Needed: a short axle for the turret of a construction-kit car, used in three places, 15,000 a year.

- In the middle it drives or holds a part up to 7.9 mm wide through a cross-shaped hole. That hole measures 4.67 mm over one arm and 4.85 mm over the other, with slots 1.88 mm wide. In the part that takes the worst load, the faces are sunk by 0.85 mm round the hole, which leaves it 6.2 mm long.
- Both ends lie in round 4.9 mm holes of side plates. The plates' inner faces are 12 mm from the middle and their outer faces 19.95 mm. These faces are sunk by 0.85 mm too, so the holes themselves run from 12.9 to 19.1 mm.
- In one place the axle must turn freely in those holes.
- The ends shouldn't stand more than 1 mm out of the plates.
- Worst load: 49 N across the middle, along one arm of the cross, for as long as rubber bands stay loaded.
- Pushed in by a child's fingers, without tools, and held by the cross hole alone.

The cross hole dictates a cross section, and the round holes limit its diameter. At 4.75 mm across, the axle turns with 0.15 mm of play in the plates and is 0.08 mm tight over one arm of the cross hole, which holds it endways. The arms are 1.84 mm thick, so they slide freely in the slots.

A length of 39.8 mm ends just inside the plates' outer faces and gives full bearing in both. Chamfers of 0.4 mm help fingers find the hole.

Bending decides the material. Half the load, 24.5 N, is taken at the inner end of a plate's hole, 12.9 mm from the middle, and comes from half of the middle part's hole, on average 1.55 mm from the middle: 24.5 × (12.9 − 1.55) = 278 N·mm. The cross has a modulus of about 7.0 mm³, which makes 40 MPa, against a yield stress of some 65 MPa. Acetal carries that and slides well in the plates, but it creeps in time, so bands should come off after play. Injection moulding gives the finished section in one shot.

The part in OpenSCAD (millimetres):

```openscad
// Turret axle.

$fn = 96;

GRID = 8;
AXLE_D = 4.75;  // cross axle: 0.15 free in a pin hole
AXLE_ARM = 1.84;
CHAMFER = 0.4;

modules = 5;
length = modules * GRID - 0.2;

// Section of a cross axle
module cross(across, arm) {
    square([across, arm], center = true);
    square([arm, across], center = true);
}

// Round bar along z, centred, with both ends chamfered
module bar(d, h, c) {
    rotate_extrude()
        polygon([
            [0, -h / 2],
            [d / 2 - c, -h / 2],
            [d / 2, -h / 2 + c],
            [d / 2, h / 2 - c],
            [d / 2 - c, h / 2],
            [0, h / 2]
        ]);
}

intersection() {
    bar(AXLE_D, length, CHAMFER);
    linear_extrude(height = 2 * modules * GRID, center = true)
        cross(AXLE_D + 1, AXLE_ARM);
}
```
